When a short circuit magnetises a breaker's trip coil, a plunger is pulled up against this fixed pole piece, which also guides the pin that does the tripping.

Millimetres; depths below the upper face of the yoke's upper arm.

- Yoke: the arm is 1.21 thick, with an open fork 4.9 wide. It must hold the part, receive its magnetic flux and take the plunger's blow.
- Plunger: diameter 5.2 with a 3.1 well; its face rests at depth 11 and must stop after 4.
- Bobbin: rim at depth 2.25, bore 5.68 there and 5.59 at depth 7.
- Return spring: outside diameter 2.85, inside 2.25. Its upper end sits at depth 3.3, and it still needs 6.1 of length when the plunger is up.
- Push pin: diameter 1.6, sliding through on the axis.
- A coil lead rises behind this part, its near side 3.65 behind the axis.
- The plunger must drop back once the current stops.
- 2,000,000 pieces a year.

The part has to conduct flux, stop a plunger, seat a spring and guide a pin. I head it from soft low-carbon steel wire, which magnetises easily and keeps little magnetism, so the spring can return the plunger. It is then zinc plated.

The pole is 5.4 in diameter and ends at depth 7, which gives the 4 mm stroke. The spring cannot fit between closed pole faces, so a well of diameter 3.1 and 3.7 deep takes its upper end. A 1.8 hole runs on to the top: it guides the 1.6 pin and leaves a ledge for the spring.

The well leaves 15.4 mm² of steel and the neck 15.6, both more than the plunger's face, at 13.7. The core is therefore not the magnetic bottleneck.

A flange of diameter 7.1 lies between bobbin and yoke and passes the blow to the yoke's arm. At a radius of 3.55 it stays in front of the coil's lead. The 4.8 neck fills the fork. Outside and bore are stepped without undercuts, so the punches can withdraw.

The model, in OpenSCAD:

```openscad
// Core.

$fn = 96;

PLAY = 0.1;
YOKE_T = 1.21;
NECK_D = 4.8;
YOKE_TOP = -0.6;
BOBBIN_D = 7.1;
BOBBIN_BORE = 5.4;
BOBBIN_RIM = -2.25;
POLE_FACE = -7;
WELL_D = 3.1;
WELL = [-14.2, -3.3];  // the spring's room in plunger and core
PUSH_D = 1.6;

module core_profile(bore = PUSH_D / 2 + PLAY) {
    flange = YOKE_TOP - YOKE_T / 2 - 0.05;
    polygon([
        [bore, WELL[1]],
        [WELL_D / 2, WELL[1]],
        [WELL_D / 2, POLE_FACE],
        [BOBBIN_BORE / 2, POLE_FACE],
        [BOBBIN_BORE / 2, BOBBIN_RIM],
        [BOBBIN_D / 2, BOBBIN_RIM],
        [BOBBIN_D / 2, flange],
        [NECK_D / 2, flange],
        [NECK_D / 2, 0],
        [bore, 0]
    ]);
}

rotate_extrude() core_profile();
```
